This streamwise rib stands 118 mm from a flying wing's centreline, above a cargo bay and behind a battery hatch. Positions: y aft of the apex / z above ground, mm.

- Upper surface, corners with radii: 91/234, 122/240 R184, 160/241 R184, 204/238 R238, 256/230 R245, 312/218 R218, 377/201 R287, 588/135. Underside: straight, 62/181 to 588/133.
- Box spar: y 108–212, z 182–229. The hatch and its battery need everything ahead of y 115.
- Bay: y 293.5–406.5 over its walls, which run through unbroken. Its 1.5 mm roof lies 27 above the underside.
- 2 mm shelf at z 201, y 242–290; cables pass below it and behind the spar.
- Flush strips, 2 thick: 12 wide behind the hatch and below the spar's rear edge, 22 wide at the trailing edge.

It carries film and light equipment only. Four a year.

The battery needs the nose, so the rib can't wrap round the spar. It begins just behind the spar's front face and forks over it, with one prong above and one below, each glued to a flange. That holds it upright without a nose.

The bay takes a deep notch out of the underside. I cut it over walls and roof together, so the walls stay whole and the rib sits on the roof. About 13 mm of height is left above the roof at the rear wall, enough for film loads in 3 mm cedar. Two millimetres would be easy to snap at that neck while it is handled.

A slot takes the shelf, and two rounded windows pass the cables. The slot is 2.1 mm high, from z 200 to 202.1, which leaves the shelf 0.1 mm for glue. A slot 3 mm high, like the rib's own thickness, would leave 1 mm open above the shelf, too wide for a glued fit. Shallow notches let the three strips lie flush with the surface. Behind the bay, triangular holes lighten the tail as far as its depth allows. The piece is flat and laser-cut, and fits left or right.

The part in build123d (millimetres):

```python
"""Inner bay rib, drawn lying flat: x runs aft from the apex, y up from the ground, and z = 0 is the middle of its thickness."""

from functools import cache
from math import acos, cos, radians, sin, tan
from build123d import *

HALF_SPAN = 1500
ROOT_X = 255
ROOT_CHORD, TIP_CHORD = 556, 385
SWEEP = 21
APEX_Z = 200
SECTION = [(ROOT_CHORD, -69, TIP_CHORD, 0), (17, -19, 11, 18), (-8, -1, -6, 11), (19, 23, 17, 60), (45, 34, 51, 95), (76, 40, 87, 160), (115, 41.5, 116, 160),
           (160, 37.5, 138, 210), (215, 29, 155, 220), (275, 16.5, 170, 200), (344, -2, 184, 270), (ROOT_CHORD, -68, TIP_CHORD, 0)]
WASHOUT = 6
CREASE = [(330, 672), (HALF_SPAN, 621)]
GLUE = 0.05
PLAY = 0.12
NOSE_T = 0.8
NOSE_LAP_TOP, NOSE_LAP_BOTTOM = 5, 12  # the film laps the leading-edge sheet
RIB_T, THIN_T, RIM, STRUT = 3, 2, 6, 5
PYLON_X, BAY_RIBS = 55, (118, 180)  # streamwise ribs of the centre section
TAIL_T, TAIL_STRIP = 2.3, 22  # the fixed trailing edge's thickness, and the width of its strip
CAP_W, LEDGE_T = 12, 5  # every edge of the film is ironed to wood: the width of cap strips and sills, and the thickness of ledges
SPAR_SWEEP, SPAR_Y, SPAR_Z = 20, 117, 205.5
SPAR_WIDTH, SPAR_DEPTH = (98, 68), (47, 30)  # at the root joint and at the tip
STUB_X = 325
CORE_T = 6
FACE_T = 1
PLATE_T = CORE_T + 2 * FACE_T
BAY_Y, BAY_DEPTH, NOTCH_Y = (295, 405), 27, 451  # payload bay's walls, and the wall ahead of the fan
ROOF_T = 1.5
SHELF_Y = (242, 290)
SHELF_Z = 201
TRAY_Y = 196
COVER_LAP = 7
RADIO_WAY_Y = 273
X, Y, Z = Vector(1, 0, 0), Vector(0, 1, 0), Vector(0, 0, 1)


def station(x):
    return Plane((x, 0, 0), Y, X)


def frame_at(y):
    return Plane((0, y, 0), X, -Y)


def between(x0, x1):
    return -station(x0), station(x1)


def upright(a, b):
    """Upright plane through two points of the plan, a inboard of b; it faces aft."""
    return Plane((a[0], a[1], 0), z_dir=(a[1] - b[1], b[0] - a[0], 0))


def meet(*planes):
    (a, b, c), d = [p.z_dir for p in planes], [p.z_dir.dot(p.origin) for p in planes]
    return (b.cross(c) * d[0] + c.cross(a) * d[1] + a.cross(b) * d[2]) / a.dot(b.cross(c))


def above(plane, x, y):
    return meet(plane, station(x), frame_at(y))


def local(on, point):
    return tuple(on.to_local_coords(point))[:2]


def tilted(plane, point, line, angle):
    """The plane turned about a line in it; about a line that runs outboard, its aft side rises."""
    return Plane(point, line, plane.z_dir.rotate(Axis((0, 0, 0), line), angle))


def tip_height(k, nose=2):
    if k == nose:
        return SECTION[k][1]
    near = k + (1 if k < nose else -1)
    (y0, z0, tip0, _), (y1, z1, tip1, _) = SECTION[near], SECTION[k]
    return tip_height(near) + (tip1 - tip0) * (z1 - z0) / (y1 - y0)


CORNERS, RADII = [Vector(0, y, APEX_Z + z) for y, z, _, _ in SECTION], [row[3] for row in SECTION]
RULES = [(Vector(HALF_SPAN, HALF_SPAN * tan(radians(SWEEP)) + row[2], APEX_Z + tip_height(k)) - CORNERS[k]).normalized() for k, row in enumerate(SECTION)]
FACETS = [Plane(a, rule, rule.cross(b - a)) for a, b, rule in zip(CORNERS, CORNERS[1:], RULES)]
BOTTOM, TOP = FACETS[0], FACETS[-1]
BELLY = tilted(BOTTOM, above(BOTTOM, *CREASE[0]), above(BOTTOM, *CREASE[1]) - above(BOTTOM, *CREASE[0]), WASHOUT)
CREST = range(4, len(FACETS))  # the corners behind the leading-edge sheet
TAIL = upright(*[tuple(meet(TOP, BOTTOM.offset(-TAIL_T), station(x))) for x in (0, STUB_X)])


def turn_of(corner):
    return acos(FACETS[corner - 1].z_dir.dot(FACETS[corner].z_dir))


def seam(corner, facet, lap):
    """Plane square to a facet, lap beyond the end of that corner's radius; it faces away from the corner."""
    way = FACETS[facet].y_dir * (1 if facet == corner else -1)
    way = (way - RULES[corner] * way.dot(RULES[corner])).normalized()
    return Plane(CORNERS[corner] + way * (RADII[corner] * tan(turn_of(corner) / 2) + lap), z_dir=way)


NOSE_TOP, NOSE_BOTTOM = seam(3, 3, NOSE_LAP_TOP), seam(1, 0, NOSE_LAP_BOTTOM)
ALONG = Vector(cos(radians(SPAR_SWEEP)), sin(radians(SPAR_SWEEP)), 0)
AFT = Z.cross(ALONG)


def on_spar(a, aft=0, up=0):
    return Vector(0, SPAR_Y, SPAR_Z) + ALONG * a + AFT * aft + Z * up


@cache
def spar(section):
    """Outer faces of the box: front, rear, top, bottom. It is parallel in the centre and tapers in the panels."""
    a0, a1, faces = ROOT_X / ALONG.X, HALF_SPAN / ALONG.X, []
    for way, (root, tip) in ((-AFT, SPAR_WIDTH), (AFT, SPAR_WIDTH), (Z, SPAR_DEPTH), (-Z, SPAR_DEPTH)):
        taper = 0 if section == "centre" else (root - tip) / 2 / (a1 - a0)
        faces.append(Plane(on_spar(a0) + way * root / 2, ALONG - way * taper, way + ALONG * taper))
    return faces


def inset(bound, on, t):
    """A square-cut edge on a sheet t thick clears a slanted bound at the nearer of its two faces."""
    return bound.offset(-abs(bound.z_dir.dot(on.z_dir)) * t / 2)


def region(on, t, *bounds):
    """Corners of what lies within the bounds, for a sheet t thick on that plane; with -t, of a hole that clears them."""
    points = [(-3000, -3000), (3000, -3000), (3000, 3000), (-3000, 3000)]
    for bound in (inset(b, on, t) for b in bounds):
        n = bound.z_dir
        out = [n.dot(on.x_dir) * u + n.dot(on.y_dir) * v + n.dot(on.origin - bound.origin) for u, v in points]
        kept = []
        for p, q, a, b in zip(points, points[1:] + points[:1], out, out[1:] + out[:1]):
            kept += [p] * (a <= 0)
            if a * b < 0:
                kept.append((p[0] + (q[0] - p[0]) * a / (a - b), p[1] + (q[1] - p[1]) * a / (a - b)))
        points = kept
    return points


def corner_of(on, t, a, b):
    return local(on, meet(on, inset(a, on, t), inset(b, on, t)))


def height(on, t, u, *bounds):
    """Height of the lowest of the bounds at u on an upright sheet."""
    plumb = Plane(on.origin + on.x_dir * u, z_dir=on.x_dir)
    return min(local(on, meet(on, plumb, inset(b, on, t)))[1] for b in bounds)


def shape(corners, radius=0):
    """Face within straight lines; a corner is (u, v) or (u, v, its own radius)."""
    points, ends, edges = [Vector(c[0], c[1]) for c in corners], [], []
    for k, (p, c) in enumerate(zip(points, corners)):
        r = c[2] if len(c) > 2 else radius
        a, b = (points[k - 1] - p).normalized(), (points[(k + 1) % len(points)] - p).normalized()
        half = acos(max(-1, a.dot(b))) / 2
        ends.append((p + a * r / tan(half), p + (a + b).normalized() * (r / sin(half) - r), p + b * r / tan(half)) if r else (p,))
    for here, there in zip(ends, ends[1:] + ends[:1]):
        edges += [Edge.make_three_point_arc(*here)] if len(here) == 3 else []
        edges.append(Edge.make_line(here[-1], there[0]))
    face = Face(Wire(edges))
    return face if face.normal_at().Z > 0 else -face


def window(u0, u1, v0, v1, radius=0):
    return shape([(u0, v0), (u1, v0), (u1, v1), (u0, v1)], radius)


def centred(u, v, w, h, radius=0):
    return window(u - w / 2, u + w / 2, v - h / 2, v + h / 2, radius)


def disc(u, v, d):
    return Face(Wire.make_circle(d / 2, Plane((u, v, 0))))


def plate(t, outline, holes=(), lugs=(), within=None):
    """A flat piece, t thick about z = 0: its outline trimmed to within, plus lugs, less holes."""
    with BuildPart() as piece:
        with BuildSketch(Plane.XY.offset(-t / 2)):
            add(outline)
            if within:
                add(shape(within), mode=Mode.INTERSECT)
            for lug in lugs:
                add(lug)
            if holes:
                add(list(holes), mode=Mode.SUBTRACT)
        extrude(amount=t)
    return piece.part


def rounding(on, t, corner, out=0):
    """One corner of the wing's section where a rib cuts it, with the radius that it has there."""
    a, b, rule = FACETS[corner - 1].offset(out), FACETS[corner].offset(out), RULES[corner]
    legs = [w - rule * (w.dot(on.z_dir) / rule.dot(on.z_dir)) for w in (a.z_dir.cross(rule), b.z_dir.cross(rule))]
    reach = (RADII[corner] + out) * tan(turn_of(corner) / 2) * max(w.length for w in legs)
    return *corner_of(on, t, a, b), reach / tan(radians(legs[0].get_angle(legs[1])) / 2)


def aerofoil(on, t):
    """A rib's whole outline, stepped in at the nose for the leading-edge sheet."""
    sunk, low, high = -NOSE_T - GLUE, NOSE_BOTTOM.offset(0.3), NOSE_TOP.offset(0.3)
    return shape([corner_of(on, t, BOTTOM, TAIL), corner_of(on, t, BOTTOM, -low), corner_of(on, t, BOTTOM.offset(sunk), -low),
                  *[rounding(on, t, k, sunk) for k in (1, 2, 3)],
                  corner_of(on, t, FACETS[3].offset(sunk), -high), corner_of(on, t, FACETS[3], -high),
                  *[rounding(on, t, k) for k in CREST], corner_of(on, t, TOP, TAIL)])


def patch(on, t, *bounds):
    return shape(region(on, t, *bounds))


def under(on, t, u):
    return max(height(on, t, u, face) for face in (BOTTOM, BELLY))


def over(on, t, u):
    return height(on, t, u, *FACETS[2:])


def spar_window(on, t, section, play=GLUE):
    return region(on, -t, *[face.offset(play) for face in spar(section)])


def spar_edges(on, t, section):
    us = [u for u, _ in spar_window(on, t, section)]
    return min(us), max(us)


def truss(on, t, u0, u1):
    """Triangular lightening holes between u0 and u1, as far aft as the rib is deep enough."""
    rim = RIM - STRUT / 2
    while over(on, t, u1) - under(on, t, u1) < 2 * RIM + 9:
        u1 -= 4
    if u1 - u0 < 30:
        return []
    bays = max(1, round((u1 - u0) / 48))
    us = [u0 + (u1 - u0) * k / bays for k in range(bays + 1)]
    high, low = [(u, over(on, t, u) - rim - 1) for u in us], [(u, under(on, t, u) + rim) for u in us]
    nodes = [low[0], *[(high, low)[k % 2][k] for k in range(bays + 1)], (low, high)[bays % 2][bays]]
    holes = []
    for three in zip(nodes, nodes[1:], nodes[2:]):
        a, b, c = [Vector(*p) for p in three]
        sides = (b - c).length, (c - a).length, (a - b).length
        middle, inner = (a * sides[0] + b * sides[1] + c * sides[2]) / sum(sides), (b - a).cross(c - a).length / sum(sides)
        if inner > STRUT / 2 + 3:
            holes.append(shape([tuple(middle + (p - middle) * (1 - STRUT / 2 / inner))[:2] for p in (a, b, c)], 2))
    return holes


def nose_hole(on, t, section, d):
    u = spar_edges(on, t, section)[0] - RIM - d / 2
    return disc(u, (over(on, t, u) + under(on, t, u)) / 2 - 1, d)


def tail_notch(on, t):
    """Room for the fixed trailing-edge strip; the rib's tail lies on it."""
    strip = region(on, -t, BOTTOM.offset(3), -BOTTOM.offset(-THIN_T - GLUE), -TAIL.offset(-TAIL_STRIP - GLUE), TAIL.offset(5))
    return [shape(strip), shape(region(on, -t, -TAIL.offset(-10), TAIL.offset(6), BOTTOM.offset(4), TOP.offset(4)))]


COVER_X = PYLON_X + RIB_T / 2, BAY_RIBS[1] - RIB_T / 2
COVER_END = spar("centre")[0].offset(-COVER_LAP)  # faces forward
BAY_FRONT = spar("centre")[1].offset(4)  # the payload bay's opening begins here; it faces aft


def crown(corner):
    """The plane that touches the skin in the middle of a corner's arc."""
    a, b = [face.offset(-RADII[corner]) for face in FACETS[corner - 1:corner + 1]]
    up = (a.z_dir + b.z_dir).normalized()
    return Plane(meet(a, b, station(0)) + up * RADII[corner], RULES[corner], up)


SILL_TOP = crown(5).offset(-0.2)  # of the sill behind a nose hatch
BAY_ROOF = -BOTTOM.offset(-BAY_DEPTH)  # its underside, facing up
BAY_ENDS = frame_at(BAY_Y[0] - RIB_T / 2), -frame_at(BAY_Y[1] + RIB_T / 2)
BAY_SIDES = between(PYLON_X + RIB_T / 2, ROOT_X - PLATE_T)


def shelf_slot():
    """The shelf lies on its lower edge, with 0.1 mm for glue above."""
    return window(SHELF_Y[0] - 0.1, SHELF_Y[1] + 0.1, SHELF_Z - THIN_T / 2, SHELF_Z + THIN_T / 2 + 0.1)


def radio_way():
    """For the leads of the radio's supply, under the shelf."""
    return centred(RADIO_WAY_Y, 188, 24, 15, 4)


SILLS = {"hatch": (SILL_TOP, COVER_END, -COVER_END.offset(-CAP_W), *between(*COVER_X)),
         "bay": (BOTTOM, -BAY_FRONT.offset(-CAP_W), BAY_FRONT, *BAY_SIDES),
         "tray": (BOTTOM, frame_at(TRAY_Y - 1 - CAP_W), -frame_at(TRAY_Y - 1), *between(PLATE_T / 2, PYLON_X - RIB_T / 2)),
         "notch": (TOP, frame_at(NOTCH_Y - CAP_W), -frame_at(NOTCH_Y - THIN_T / 2), *between(PLATE_T / 2 + LEDGE_T, PYLON_X - RIB_T / 2))}


def sill_notch(on, t, name):
    face, front, rear = SILLS[name][:3]
    return patch(on, -t, face.offset(5), -face.offset(-THIN_T - GLUE), front.offset(PLAY), rear.offset(PLAY))


def bay_rib(x):
    """Notched from below for the payload bay. The one at a nose hatch stops behind it, forked over the spar."""
    on, t = station(x), RIB_T
    rear = spar_edges(on, t, "centre")[1]
    bay = region(on, -t, BAY_ROOF.offset(ROOF_T + GLUE), *[end.offset(GLUE) for end in BAY_ENDS], BOTTOM.offset(5))
    holes = [shape(spar_window(on, t, "centre")), shape(bay), window(rear + RIM, rear + 30, 176, 195, 4), shelf_slot(),
             *truss(on, t, BAY_Y[1] + 8, 540), *tail_notch(on, t), sill_notch(on, t, "bay")]
    if x < COVER_X[1]:
        return plate(t, aerofoil(on, t), holes + [radio_way(), sill_notch(on, t, "hatch")], within=region(on, t, COVER_END.offset(-0.3)))
    return plate(t, aerofoil(on, t), holes + [nose_hole(on, t, "centre", 22)])


result = bay_rib(BAY_RIBS[0])
```
